At each end of its travel a 6 kg carriage runs a rubber buffer into a fixed stop. Design that stop.

Take x = 0 as the plane that the buffer strikes, y = 0 as the rail's middle line and z = 0 as the floor that the rail is screwed to. The buffer is 10 mm across, with its axis at y = 0, z = 21.5 mm. Peak force is 520 N along x. The floor is aluminium, 6 mm thick from y = -7.5 to 9.5 mm, hollow below, and ends at x = 9 mm. A shoulder 2 mm high runs along it at y = -7.5 mm, against which the 15 mm wide rail is also set. There is free room to x = 15 mm, and a lid lies at z = 31 mm. Access is from above only. Two per machine, 800 a year.

A plain block does this: 10 mm thick, 15 mm wide and 27 mm high, sawn from 6061 flat bar and drilled in a jig. The width equals the rail's, so the same shoulder squares it. The height covers the whole buffer, whose top edge is at 26.5 mm, and leaves room for button heads under the lid.

The blow tries to tip it. 520 N at 21.5 mm is 11.2 N m, and the block pivots on the floor's end at x = 9 mm. I put two M4 screws as far forward as the block allows, at x = 4 mm, which gives them a 5 mm lever: 11.2 / 0.005 = 2,240 N, or 1.1 kN each. An M4 in 6 mm of aluminium thread carries that.

The screws are M4 x 35, straight down through the full height, 8 mm apart. They clamp the block in compression, and it needs no foot, for which there is no length.

The part in build123d (millimetres):

```python
"""X stop."""

from functools import cache
from build123d import *

UP = (0, 0, 1)
STANDING = (Align.CENTER, Align.CENTER, Align.MIN)
CLEARANCE = {2.5: 2.9, 3: 3.4, 4: 4.5, 5: 5.5}  # ISO 273 medium holes
BEAM_Z = 200
X_SEAT = 60
X_STOP_T, X_STOP_W, X_STOP_TOP, X_STOP_SCREW = 10, 15, 287, 4


def facing(way, spots):
    return Locations(*[Plane(spot, z_dir=way).location for spot in spots])


def slab(xs, ys, zs, mode=Mode.ADD):
    with Locations((min(xs), min(ys), min(zs))):
        Box(*(abs(b - a) for a, b in (xs, ys, zs)), align=Align.MIN, mode=mode)


def both(width):
    return -width / 2, width / 2


def bore(d, depth, way, spots, mouth=0):
    with facing(way, spots):
        Cylinder(d / 2, depth, align=STANDING, mode=Mode.SUBTRACT)
        if mouth:
            Cone(d / 2 + mouth, d / 2, mouth, align=STANDING, mode=Mode.SUBTRACT)


@cache
def make_x_stop():
    """It stands against the rail's shoulder; the buffer strikes its face x = 0."""
    tall = X_STOP_TOP - BEAM_Z - X_SEAT
    with BuildPart() as post:
        slab((0, X_STOP_T), both(X_STOP_W), (0, tall))
        bore(CLEARANCE[4], tall, UP, [(X_STOP_SCREW, side * X_STOP_SCREW, 0) for side in (-1, 1)])
    return post.part


result = make_x_stop()
```
